This cover closes the front of a desktop robot's base, with mains electrics behind it, and carries the controls; 1,200 a year. From the middle of its lower front edge (x right, y rearward, z up, mm), it hangs on two screws in keyholes of the base wall at x ±200, y 60, z 103, and M4 screws hold its sides at y 35, z 11. A face rising 33° rearward from y 0, z 79 carries, as x and distance upslope, 22 mm stop (-177, 33; pushed with 250 N) and start switches (177, 33), and a panel (128.5, 35). From the panel's middle lie a 26 x 14 display (6.5, 11.5), a 10.5 x 26 key pad (13, -11.5), two 3 mm lamps (-2, -4.5 and -19.5) and four M3 screws (x -22 and 25, y -21 and 17). An RJ45 jack sits at x 43.5, z 21, and a 15-pin D-sub at x 30, z 76, recessed to y 50.

Mains behind the cover calls for a flame-retardant plastic, and 1,200 a year with this many openings pays for a mould. I use ABS V0 with a 3 mm wall. The sides open by 1° toward the rear, from 458 to 460 mm, so that the core draws out.

The 250 N on the stop switch would bend a bare slope. Two gussets stand under it at x = -200 and -154, 23 mm either side of the switch, and taper from 2.4 to 1.4 mm. A third stands at x = 200. The gussets at ±200 also carry the bosses for the hanging screws, which run back to the base wall. These bosses are cored into the sloping wall, so no thick lump is left to sink.

The D-sub sits at the back of a recess about 135 mm wide. The wall is thinned to 1.5 mm behind it, so that the plug mates fully. The display and key windows shut off in the mould. The round holes square to the slope, and the side holes, lie across the draw and are drilled in a jig.

CAD program (CadQuery, mm):

```python
"""Front cover."""

import math
import cadquery as cq

DEPTH = 535
RIGHT = (1, 0, 0)
FRONT = (0, -1, 0)
CLEAR = {3: 3.4, 4: 4.5, 5: 5.5, 6: 6.6, 8: 9.0}


def both_sides(half):
    """The corners of a symmetric outline, from those of its right half."""
    return [*half, *[(-u, v) for u, v in reversed(half)]]


def pair(offset, middle=0):
    return [middle - offset, middle + offset]


def rise(length, degrees):
    return length * math.tan(math.radians(degrees))


BASE_L = 476
BASE_DRAFT = 1
BASE_AT = (0, DEPTH - BASE_L / 2, 24)
COVER_SCREW_X, COVER_SCREW_Z = 200, 84


def front_wall(z):
    return -BASE_L / 2 + rise(z, BASE_DRAFT)


FRONT_HALF, FRONT_DEPTH, FRONT_KNEE, FRONT_SLOPE, FRONT_RUN, FRONT_WALL, FRONT_DRAFT = 229, 58, 79, 33, 54, 3, 1
RECESS_HALF, RECESS_FLOOR, RECESS_BACK = 67.5, 55, 50
FRONT_AT = (0, 0, 5)
SLOPE = cq.Plane((0, 0, FRONT_KNEE), RIGHT, (0, -math.sin(math.radians(FRONT_SLOPE)), math.cos(math.radians(FRONT_SLOPE))))
STOP_AT, START_AT = (-177, 33), (177, 33)  # along and up the slope
SWITCH_HOLE = 22.5
FRONT_RIBS, FRONT_RIB_T, FRONT_RIB_Z = (*pair(COVER_SCREW_X), 2 * STOP_AT[0] + COVER_SCREW_X), (2.4, 1.4), (50, 95)
PANEL_AT = (128.5, 35)
DISPLAY_AT, DISPLAY_SIZE, KEY_AT, KEY_SIZE, LAMPS = (6.5, 11.5), (26, 14), (13, -11.5), (10.5, 26), [(-2, -4.5), (-2, -19.5)]  # from the panel's middle
PANEL_SCREWS = [(x, y) for x in (-22, 25) for y in (-21, 17)]
LAN_AT, LAN_SIZE, LAN_SCREWS, LAN_BOSS = (43.5, 21), (16.4, 14), 13.5, 11
PENDANT_AT = (30, 76)
DSUB_15 = 33.3
DSUB_CUTOUT = (4.5, 11.4, 3.3)
DSUB_WALL, DSUB_POCKET = 1.5, (41, 14)  # the cover is thinned behind the pendant socket, so that the plug mates fully
SIDE_SCREW_AT = (35, 11)
BOSS_Z = COVER_SCREW_Z + BASE_AT[2] - FRONT_AT[2]
BOSS_END = BASE_AT[1] + front_wall(COVER_SCREW_Z - 3.5)
BOSSES = [(x, BOSS_END, BOSS_Z) for x in pair(COVER_SCREW_X)]
LAN_BOSSES = [(x, LAN_BOSS, LAN_AT[1]) for x in pair(LAN_SCREWS, LAN_AT[0])]
PANEL = cq.Plane(SLOPE.toWorldCoords(PANEL_AT), RIGHT, SLOPE.zDir)
SLOPE_WINDOWS = [(DISPLAY_AT, DISPLAY_SIZE), (KEY_AT, (KEY_SIZE[0] + 0.8, KEY_SIZE[1] + 0.8))]


def dsub_cutout(screws):
    """The standard cut-out for a socket behind its panel, with the slots for both posts."""
    less, high, corner = DSUB_CUTOUT
    half, top = (screws - less) / 2 + rise(corner, 50) - corner, high / 2
    corners = both_sides([(half, top), (half - rise(2 * top, 10), -top)])
    shell = cq.Sketch().polygon([*corners, corners[0]]).vertices().fillet(corner)
    at = cq.Workplane("XZ", origin=(PENDANT_AT[0], RECESS_BACK, PENDANT_AT[1]))
    posts = at.slot2D(screws + 3.2, 3.2).extrude(-FRONT_WALL)
    return at.placeSketch(shell).extrude(-FRONT_WALL).union(posts)


def pendant_pocket():
    width, height = DSUB_POCKET
    wider = rise(FRONT_WALL, 5)
    near = cq.Sketch().rect(width, height).vertices().fillet(1.5)
    far = cq.Sketch().rect(width + 2 * wider, height + 2 * wider).vertices().fillet(1.5 + wider)
    return (
        cq.Workplane("XZ", origin=(PENDANT_AT[0], RECESS_BACK + DSUB_WALL, PENDANT_AT[1]))
        .placeSketch(near, far.moved(cq.Location((0, 0, -FRONT_WALL))))
        .loft(ruled=True)
    )


def front_body(inset=0):
    """The cover as a solid that runs on below its foot; with an inset, the room inside."""
    knee = FRONT_KNEE - rise(inset, 45 - FRONT_SLOPE / 2)
    top = FRONT_KNEE + rise(FRONT_RUN, FRONT_SLOPE) - inset
    run = inset + (top - knee) / rise(1, FRONT_SLOPE)
    side = [(inset, -20), (FRONT_DEPTH, -20), (FRONT_DEPTH, top + 0.1), (run, top), (inset, knee)]
    plan = both_sides([(FRONT_HALF - inset, 0), (FRONT_HALF - inset + rise(FRONT_DEPTH, FRONT_DRAFT), FRONT_DEPTH)])

    half, floor, high = RECESS_HALF + inset + 0.5, RECESS_FLOOR - inset - 0.5, 2 * FRONT_KNEE
    deep = RECESS_BACK + inset
    draft = rise(deep, 1)
    recess = (
        cq.Workplane("XZ")
        .polyline(both_sides([(half, floor), (half, high)]))
        .close()
        .workplane(offset=-deep)
        .polyline(both_sides([(half - draft, floor + draft), (half - draft, high - draft)]))
        .close()
        .loft(ruled=True)
    )

    body = (
        cq.Workplane("YZ")
        .polyline(side)
        .close()
        .extrude(2 * FRONT_HALF, both=True)
        .intersect(cq.Workplane("XY").polyline(plan).close().extrude(2 * FRONT_KNEE, both=True))
        .cut(recess)
    )
    if not inset:
        body = body.edges().filter(lambda e: e.Center().y < FRONT_DEPTH - 0.1 and e.Center().z > -19).fillet(1.2)
    return body


def boss_room(inset):
    """The room that bosses may fill: inside the cover, and on behind it."""
    behind = cq.Workplane("XY", origin=(-FRONT_HALF, FRONT_DEPTH, 0)).box(2 * FRONT_HALF, 10, BOSS_Z + 8, centered=False)
    return front_body(inset).union(behind)


def front_bosses():
    """Bosses for the two screws that the cover hangs on, and for the LAN jack."""
    made = [(p, 5.8, 24) for p in BOSSES] + [(p, 6.5, LAN_BOSS - 1) for p in LAN_BOSSES]
    skin = boss_room(1)
    cones = [cq.Solid.makeCone(d / 2, d / 2 + rise(length, 1), length, cq.Vector(*p), cq.Vector(*FRONT)) for p, d, length in made]
    return [cq.Workplane(obj=cone).intersect(skin) for cone in cones]


def front_ribs():
    """Gussets under the slope: two take a blow on the stop button, and each upper boss stands on one."""
    (root, tip), high = FRONT_RIB_T, 2 * FRONT_KNEE
    side = [(1, FRONT_RIB_Z[0]), (FRONT_DEPTH, FRONT_RIB_Z[1]), (FRONT_DEPTH, high), (1, high)]
    gusset = front_body(1).intersect(cq.Workplane("YZ").polyline(side).close().extrude(FRONT_HALF, both=True))
    plan = both_sides([(root / 2, 1), (tip / 2, FRONT_DEPTH)])
    return [gusset.intersect(cq.Workplane("XY", origin=(x, 0, 0)).polyline(plan).close().extrude(high)) for x in FRONT_RIBS]


def boss_bores():
    """The upper bosses are cored into the sloping wall, so that no lump is left."""
    floor = boss_room(0.7 * FRONT_WALL)
    cones = [cq.Solid.makeCone(1.25, 1.25 - rise(24, 0.5), 24, cq.Vector(*p), cq.Vector(*FRONT)) for p in BOSSES]
    return [cq.Workplane(obj=cone).intersect(floor) for cone in cones]


def front_cover_moulding():
    foot = [(-1, 0), (FRONT_DEPTH + 1, -rise(FRONT_DEPTH, FRONT_DRAFT) - 0.1), (FRONT_DEPTH + 1, -30), (-1, -30)]
    cover = (
        front_body()
        .cut(front_body(FRONT_WALL))
        .cut(cq.Workplane("YZ").polyline(foot).close().extrude(2 * FRONT_HALF, both=True))
    )
    for piece in front_ribs() + front_bosses():
        cover = cover.union(piece)
    for bore in boss_bores():
        cover = cover.cut(bore)
    for at, size in SLOPE_WINDOWS:
        cover = cover.cut(cq.Workplane(PANEL).center(*at).rect(*size).extrude(FRONT_WALL + 0.5, both=True))

    lan = cq.Workplane("XZ", origin=(LAN_AT[0], 0, LAN_AT[1])).rect(*LAN_SIZE).extrude(-FRONT_WALL)
    lan_cores = (
        cq.Workplane("XZ", origin=(LAN_AT[0], LAN_BOSS, LAN_AT[1]))
        .pushPoints([(x, 0) for x in pair(LAN_SCREWS)])
        .circle(2.3 / 2)
        .extrude(8.5)
    )
    return cover.cut(lan).cut(pendant_pocket()).cut(dsub_cutout(DSUB_15)).cut(lan_cores)


side_holes = cq.Workplane("YZ", origin=(0, *SIDE_SCREW_AT)).circle(CLEAR[4] / 2).extrude(FRONT_HALF + 5, both=True)

cover = front_cover_moulding().cut(side_holes)
# switches
cover = cover.copyWorkplane(cq.Workplane(SLOPE)).pushPoints([STOP_AT, START_AT]).hole(SWITCH_HOLE, FRONT_WALL)
# board and lamps
cover = (
    cover.copyWorkplane(cq.Workplane(PANEL))
    .pushPoints(PANEL_SCREWS)
    .cskHole(CLEAR[3], 6.8, 90, FRONT_WALL)
    .pushPoints(LAMPS)
    .hole(3.2, FRONT_WALL)
)

result = cover
```
